- A vacuum gauge reads the pressure in a robot drive's stator room through this side tube of the pump port.
- Distances count from the axis of the port's stem, which is 30 mm across.
- Stem: a socket 20 mm across with its floor at 10.5 and a 16 mm hole behind it. The joint is permanent and vacuum tight.
- Gauge: KF16 flange to ISO 2861, facing straight away from the drive's axis. Its clamp ring must go on behind the flange.
- The stem's axis stands 46 mm from the drive's. The assembled drive is pushed through a round 184 mm opening, and the tube goes with it.
- Room air outside, under 0.1 mbar inside; up to 50 °C, baked at 80 °C.
- 300 a year.

The 184 mm opening limits the length. I put the gauge flange's face 43 mm from the stem's axis, which is 89 mm from the drive's. The flange is 30 mm across, so its corners reach √(89² + 15²) = 90.3 mm, and the opening allows 92 mm.

Less the socket's 10.5 mm, the piece is 32.5 mm long. Between the stem and the flange's cone, 23.7 mm of plain tube stays free for the clamp ring.

The tube is 19.96 mm outside, to slip into the socket, and its 16 mm bore continues the stem's hole. The 2 mm wall sees 0.1 x 10 / 2 = 0.5 MPa from room air and gives the weld enough metal.

The rim, the 17.2 mm recess and the 15° back follow ISO 2861. I turn it from 304 bar, which welds to a stainless stem, and electropolish it after welding.

The part in CadQuery (millimetres):

```python
"""Tee branch. The stator room's gauge port, KF16.

z = 0 on the floor of the stem's socket, 10.5 from the stem's axis; z runs out to the gauge.
"""

import math
import cadquery as cq

FIT = 0.04
RING_EDGE = 0.2
KF16_RIM, KF16_RECESS = 30, 17.2
KF_RIM_T, KF_RECESS_H, KF_TAPER = 3, 2.5, 15
BRANCH_D = 20
BRANCH_BORE = 16
BRANCH_L = 43
BRANCH_SEAT = 10.5  # floor of the branch's socket, from the stem's axis

tube = BRANCH_D - FIT
z = BRANCH_L - BRANCH_SEAT
rise, floor = (KF16_RIM - tube) / 2 * math.tan(math.radians(KF_TAPER)), z - KF_RECESS_H

branch = (
    cq.Workplane("XZ")
    .moveTo(BRANCH_BORE / 2, 0)
    .lineTo(tube / 2 - RING_EDGE, 0)
    .lineTo(tube / 2, RING_EDGE)
    # ISO 2861 flange with its face at z, from the tube round to the bore
    .lineTo(tube / 2, z - KF_RIM_T - rise)
    .lineTo(KF16_RIM / 2, z - KF_RIM_T)
    .lineTo(KF16_RIM / 2, z - RING_EDGE)
    .lineTo(KF16_RIM / 2 - RING_EDGE, z)
    .lineTo(KF16_RECESS / 2, z)
    .lineTo(KF16_RECESS / 2, floor)
    .lineTo(BRANCH_BORE / 2, floor)
    .close()
    .revolve(360, (0, 0, 0), (0, 1, 0))
)

result = branch
```
